Needed: the member that carries the rear guide rail of a travelling robot arm, 12 a year.

- It lies on a 4,000 mm long welded beam, on steel packings 60 mm long at 150 mm pitch, and runs the beam's full length.
- The rail stands on seats 60 mm wide. Both are held by 44 M8 screws at 80 mm pitch in one line, the first 140 mm from the left end.
- At the left end a stop block, 80 x 60 mm, takes four M8 screws, 36 and 84 mm from the end and 17 mm either side of the rail's line.
- The arm reaches forward, so this rail is pulled upward: at worst 15 kN at each of two runner blocks, each spread over about two screws.
- The top isn't machined after welding.

The rail tries to lift off, so the wall under the screws matters more than the tube as a whole. I take 100 x 100 x 10 mm hollow section in S355, sawn to 4,000 mm. Its 16 mm corners leave a flat of 68 mm, enough for the 60 mm seats and the stop block.

Each screw pulls about 7.5 kN in the middle of the top wall. Across the 80 mm between the side walls, with its edges held, that bends a 10 mm wall to about 56 MPa. With 6 mm it would be over 150 MPa, and the thread would be shorter than the screw's diameter. So the wall is also the nut: 44 M8 threads for the rail and four for the stop block, all straight through.

They are tapped on the finished beam, the rail's through its seats, so welding distortion can't move them out of line.

The model, in CadQuery:

```python
"""Rear rail tube."""

import cadquery as cq

BEAM_LENGTH = 4000
CORNER = 16
TUBE, TUBE_WALL = 100, 10
THREAD = 8
SEAT_SCREWS = 22
STOP_X = 60
STOP_SCREWS = ((-24, 24), (-17, 17))
RAIL_PITCH = 80
RAIL_MIDDLE = 1860  # from the beam's start

bore = (
    cq.Workplane("YZ")
    .rect(TUBE - 2 * TUBE_WALL, TUBE - 2 * TUBE_WALL)
    .extrude(BEAM_LENGTH)
    .edges("|X")
    .fillet(CORNER - TUBE_WALL)
)

rail_threads = (
    cq.Workplane("XY", origin=(RAIL_MIDDLE, 0, TUBE / 2))
    .rarray(RAIL_PITCH, 1, 2 * SEAT_SCREWS, 1)
    .circle(THREAD / 2)
    .extrude(-TUBE_WALL)
)

stop_threads = (
    cq.Workplane("XY", origin=(STOP_X, 0, TUBE / 2))
    .pushPoints([(x, y) for x in STOP_SCREWS[0] for y in STOP_SCREWS[1]])
    .circle(THREAD / 2)
    .extrude(-TUBE_WALL)
)

tube = (
    cq.Workplane("YZ")
    .rect(TUBE, TUBE)
    .extrude(BEAM_LENGTH)
    .edges("|X")
    .fillet(CORNER)
    .cut(bore)
    .cut(rail_threads)
    .cut(stop_threads)
)

result = tube
```
